Between a robot's elbow casting and its back plate lies this gasket, which keeps dust out of the room behind. The plate also carries the bearing of a belt-driven shaft, so it must stay square and must not creep under the belt's pull. Both faces are 140 x 190 mm with 28 mm corners; from their middle, M5 screws stand at (±56, ±81) and (±60, 0) and 5 mm dowels at (60, −40) and (−60, 40), the casting's opening is 102 x 164 mm with 26 mm corners, and 50 gaskets are used a year.

The plate locates a bearing, which rules out rubber: it would go on yielding under the screws and let the plate tilt. Hard gasket card, 0.5 mm thick, settles by only about 0.05 mm and then stays put, while still filling the marks of the cutter.

The window is 104 x 166 mm with 26 mm corners. That leaves a band 18 mm wide at the sides and 12 mm at the ends, broad enough to spread the load of six screws. The narrowest land, between a side screw's hole and the window, is 60 − 52 − 2.75 = 5.25 mm.

All eight holes are 5.5 mm. For the dowels this is loose on purpose, since they locate the plate and not the card. The laser cuts outline, window and holes in one pass.

The model, in CadQuery:

```python
"""Back plate gasket."""

import cadquery as cq

GEARCASE_W, GEARCASE_H = 140, 190
PAPER_T = 0.5
CLEARANCE = {2: 2.4, 3: 3.4, 4: 4.5, 5: 5.5, 6: 6.6, 8: 9, 10: 11, 12: 13.5, 16: 18, 20: 22}


def corners_of(w, h):
    return [(w / 2, h / 2), (-w / 2, h / 2), (-w / 2, -h / 2), (w / 2, -h / 2)]


def rect(w, h, r, t):
    """A sheet of thickness t with rounded corners and its underside on z = 0."""
    return cq.Workplane("XY").rect(w, h).extrude(t).edges("|Z").fillet(r)


BACK_SCREWS = corners_of(112, 162)
BACK_PLATE_SCREWS, BACK_DOWELS = [(60, 0), (-60, 0)], [(60, -40), (-60, 40)]
ELBOW_RIM = (GEARCASE_W, GEARCASE_H, 28)

holes = (
    cq.Workplane("XY")
    .pushPoints(BACK_SCREWS + BACK_PLATE_SCREWS + BACK_DOWELS)
    .circle(CLEARANCE[5] / 2)
    .extrude(PAPER_T)
)
window = rect(104, 166, 26, PAPER_T)

result = rect(*ELBOW_RIM, PAPER_T).cut(holes).cut(window)
```
